First gear after the motor in a micro servo, free on a fixed 0.6 mm steel pin, at about 8,200 rpm. Heights are from the pedestal it stands on (radius 0.6).

The motor's pinion is 3.225 mm away: 10 teeth, module 0.15, 20°, tip 1.92, shift 0.35, from 0.9 to 2.25. Below 0.9 it has a hub 2.3 across. The gear to be driven is 4.2 away on the other side: 46 teeth, module 0.15, 20°, tip 7.0, from 0 to 0.95. Above that it carries a pinion 3.04 across. A fixed sleeve of radius 0.85 ends at 2.0 and keeps our gear down.

Reduce by 3.3 from the motor. Toward the driven gear use 11 teeth, shift 0.15. Backlash is 0.04. Stall torque here is 2.5 mN·m. Grease is light; quantity 200,000 a year.

Thirty-three teeth of module 0.15 give the 3.3 reduction and a wheel of 5.15. It just fits: 4.2 − 2.575 − 1.52 leaves 0.1 to the neighbour's upper pinion.

The wheel has to sit high, because both the driven wheel and the motor pinion's hub reach under it. So the 11-tooth pinion is below, 1.2 long, and the wheel lies from 1.2 to 1.9. That is 0.25 above the driven wheel, 0.3 above the hub and 0.1 below the sleeve.

Moulded acetal is enough for 2.5 mN·m and keeps the fast gear light. The bore is 0.64. Between it and the pinion's roots 0.34 of wall remains.

The gate's pocket is in the wheel's top, centred at radius 1.4. It starts at 0.9, just outside the sleeve, so the two never rub. At 0.35 it is half the wheel's thickness.

The part in build123d (millimetres):

```python
"""Gear 1."""

import math
from collections import namedtuple
from build123d import *

Stage = namedtuple("Stage", "module angle centres pinion pinion_d wheel wheel_d shift")  # tip diameters; the shift is the pinion's
STAGES = [
    Stage(0.15, 20, 3.225, 10, 1.92, 33, 5.15, 0.35),  # motor pinion to gear 1
    Stage(0.15, 20, 4.2, 11, 2.04, 46, 7.0, 0.15),  # gear 1 to gear 2
    Stage(0.25, 25, 4.6, 10, 3.04, 27, 7.08, 0.1),  # gear 2 to gear 3
    Stage(0.35, 25, 4.6, 8, 3.62, 18, 6.95, 0.2),  # gear 3 to gear 4
    Stage(0.35, 25, 4.6, 8, 3.62, 18, 6.95, 0.2),  # gear 4 to the output gear
]
BACKLASH, TIP_CLEAR = 0.04, 0.04
RUN_PLAY, BORE_LEAD = 0.04, 0.08
WHEEL_GAP = 0.25
THRUST_R = 0.95
GEAR_1_WHEEL = 0.7
GEAR_2_WHEEL = 0.95
GEAR_1_PINION = GEAR_2_WHEEL + WHEEL_GAP
GATE_POCKET_D, GATE_POCKET_DEEP = 1.0, 0.35  # each pin gate tears off below its face
GEAR_1_GATE_R = 1.4
PIN_B_D = 0.6


def level(z):
    return Plane.XY.offset(z)


def disc(x, z, radius):
    with BuildSketch(level(z)) as plan:
        with Locations((x, 0)):
            Circle(radius)
    return plan.sketch


def polar(radius, degrees):
    return radius * math.cos(math.radians(degrees)), radius * math.sin(math.radians(degrees))


def involute(angle):
    return math.tan(angle) - angle


def involute_teeth(z, stage, count, shift, tip, root, first):
    """A spur gear's plan; one arc, tangent to both flanks, forms each root. A tooth stands at the angle first."""
    alpha, step = math.radians(stage.angle), 360 / count
    base = stage.module * count / 2 * math.cos(alpha)

    def roll(radius):
        return math.acos(min(base / radius, 1))

    def half_tooth(radius):
        return math.degrees((math.pi / 2 + 2 * shift * math.tan(alpha)) / count + involute(alpha) - involute(roll(radius)))

    def arc_bottom(radius):
        gap = math.radians(step / 2 - half_tooth(radius))
        slope = roll(radius) + gap
        return radius * (math.cos(gap) - math.sin(gap) * (1 - math.sin(slope)) / math.cos(slope))

    foot = min((root + stage.module * k / 100 for k in range(100)), key=lambda radius: abs(arc_bottom(radius) - root))
    radii = [foot + (tip - foot) * k / 6 for k in range(7)]
    with BuildSketch(level(z)) as plan:
        with BuildLine():
            for at in (first + k * step for k in range(count)):
                rising, falling = ([polar(r, at + side * half_tooth(r)) for r in radii] for side in (-1, 1))
                Spline(rising)
                ThreePointArc(rising[-1], polar(tip, at), falling[-1])
                Spline(falling)
                ThreePointArc(falling[0], polar(root, at + step / 2), polar(foot, at + step - half_tooth(foot)))
        make_face()
    return plan.sketch


def pinion(number, z, toward):
    """That stage's pinion, with a tooth toward its wheel."""
    stage = STAGES[number]
    return involute_teeth(z, stage, stage.pinion, stage.shift, stage.pinion_d / 2, stage.centres - stage.wheel_d / 2 - TIP_CLEAR, toward)


def wheel(number, z, toward):
    """That stage's wheel, with a gap toward its pinion; its shift is what the centres and the backlash leave."""
    stage = STAGES[number]
    alpha, teeth = math.radians(stage.angle), stage.pinion + stage.wheel
    working = math.acos(stage.module * teeth / 2 * math.cos(alpha) / stage.centres)
    shift = ((involute(working) - involute(alpha)) * teeth - BACKLASH / stage.module) / (2 * math.tan(alpha)) - stage.shift
    return involute_teeth(z, stage, stage.wheel, shift, stage.wheel_d / 2, stage.centres - stage.pinion_d / 2 - TIP_CLEAR, toward + 180 / stage.wheel)


def gate_pocket(radius, z):
    """The plan of the pocket that a pin gate lies in."""
    with BuildSketch(level(z)) as plan:
        with Locations((0, -radius)):
            Circle(GATE_POCKET_D / 2)
    return plan.sketch


def rims(part, diameter):
    """The whole circles of that diameter."""
    return part.edges().filter_by(GeomType.CIRCLE).filter_by(lambda e: e.is_closed and abs(2 * e.radius - diameter) < 0.001)


def compound_gear(lower, lower_high, upper, upper_high, shaft, pocket, boss=0.0, foot=0.0, play=RUN_PLAY):
    """Two toothed plans, one on the other, with a running bore; pocket is the plan of the gate's, boss and foot are thrust bosses on top and below."""
    top = lower_high + upper_high
    with BuildPart() as gear:
        extrude(lower, lower_high, dir=(0, 0, 1))
        extrude(upper, upper_high, dir=(0, 0, 1))
        if boss:
            extrude(disc(0, top, THRUST_R), boss)
        if foot:
            extrude(disc(0, 0, THRUST_R), -foot)
        extrude(pocket, GATE_POCKET_DEEP, mode=Mode.SUBTRACT)
        extrude(disc(0, -foot, (shaft + play) / 2), foot + top + boss, mode=Mode.SUBTRACT)
        chamfer(rims(gear, shaft + play).sort_by(Axis.Z)[0], BORE_LEAD)
    return gear.part


pocket = gate_pocket(GEAR_1_GATE_R, GEAR_1_PINION + GEAR_1_WHEEL - GATE_POCKET_DEEP)

result = compound_gear(pinion(1, 0, 180), GEAR_1_PINION, wheel(0, GEAR_1_PINION, 0), GEAR_1_WHEEL, PIN_B_D, pocket)
```
